The ram of a one-ton hand press carries the tool and is driven by a pinion. Heights are from its lower end when that rests on the anvil.

- Guide: a channel for a 25 mm square bar, from 127 to 198 mm. Bronze strips press on its front and one side; the other two sides run on iron.
- Pinion: behind the ram, axis at 162.5 mm, 12.5 mm from the ram's back face. Eleven teeth, module 2.5, 20°, shift 0.5, tip radius 17 mm.
- Travel: up at least 95 mm, stopping safely by itself. With the anvil removed it must go 18 mm lower, still fully guided.
- Tools: shank 10 mm, up to 14.7 mm long, with a shoulder; held by an 8 × 3 mm magnet that must carry no load.

Press force 9.8 kN. Dust and oil. 4,000 a year.

Guide and travel fix the length. At 216 mm the top stands 18 mm above the channel, so with the anvil off the ram still fills it 18 mm lower. It can run on to 29 mm, the end of its rack, but then leaves the top 11 mm of the channel empty.

Drawn square C45 bar is already nearly the right section. It is sawn, ground on four sides for the strips, and blackened.

The rack has 20 gaps at 7.85 mm pitch, 5.6 mm deep, which leaves 19.4 mm of steel behind them. Contact pressure on the flanks is about 1,800 MPa, so the teeth are induction-hardened. The rack begins 42 mm above the lower end. The uncut bar below it meets the pinion after 114.5 mm of rise, and that is the upper stop without another piece.

The tool bore is 10 mm wide and 15 mm deep, so a 14.7 mm shank never touches its floor and the shoulder bears on the end face. A smaller 8.3 mm hole goes on to 18.2 mm and sinks the magnet 0.2 mm below that floor. The mouth is chamfered 1 mm to clear the tool's corner radius.

The model, in FreeCAD:

```python
"""Ram."""

from math import pi, radians, tan

import FreeCAD as App
import Part
from FreeCAD import Vector

SEAT_Z = 54
SHAFT_Z = 234.5
MODULE, PRESSURE_ANGLE = 2.5, 20
TEETH = 11
PITCH, PITCH_R, ROOT_FILLET = pi * MODULE, MODULE * TEETH / 2, 0.38 * MODULE
BREAK = 0.5
CHAMFER = 1
ANVIL_T = 18
LEVER_ANGLE = 132.5
RAM_W, RAM_L, RAM_R = 25, 216, 1.5
GAPS, GAPS_BELOW = 20, 14  # in all, and below the mesh
RAM_Z = SEAT_Z + ANVIL_T
MESH_ANGLE = LEVER_ANGLE % (-360 / TEETH)
FIRST_GAP = SHAFT_Z + radians(MESH_ANGLE) * PITCH_R - GAPS_BELOW * PITCH - RAM_Z
TOOL_D, TOOL_DEPTH = 10, 15  # for shouldered tools with a 10 mm shank
MAGNET_SEAT = 8.3
MAGNET_DEPTH = 18.2

slope, depth = tan(radians(PRESSURE_ANGLE)), 2.25 * MODULE
mouth = PITCH / 4 + MODULE * slope
profile = Part.makePolygon([
    Vector(-RAM_W, y - RAM_W / 2, z)
    for y, z in [
        (0, -mouth),
        (depth, depth * slope - mouth),
        (depth, mouth - depth * slope),
        (0, mouth),
        (0, -mouth),
    ]
])
gap = Part.Face(profile).extrude(Vector(2 * RAM_W, 0, 0))
root_edges = [
    e for e in gap.Edges
    if e.BoundBox.XLength > 1 and e.BoundBox.YMin > (depth - RAM_W) / 2
]
gap = gap.makeFillet(ROOT_FILLET, root_edges)
gaps = [gap.translated(Vector(0, 0, FIRST_GAP + k * PITCH)) for k in range(GAPS)]

ram = Part.makeBox(RAM_W, RAM_W, RAM_L, Vector(-RAM_W / 2, -RAM_W / 2, 0))
ram = ram.makeFillet(RAM_R, [e for e in ram.Edges if e.BoundBox.ZLength > 1])
ram = ram.makeChamfer(BREAK, [e for e in ram.Edges if e.BoundBox.ZLength < 1])
ram = ram.cut(gaps)
ram = ram.cut(Part.makeCylinder(TOOL_D / 2, TOOL_DEPTH))
ram = ram.cut(Part.makeCylinder(MAGNET_SEAT / 2, MAGNET_DEPTH))
ram = ram.cut(Part.makeCone(TOOL_D / 2 + CHAMFER, TOOL_D / 2, CHAMFER))

result = ram
Part.show(result)
```
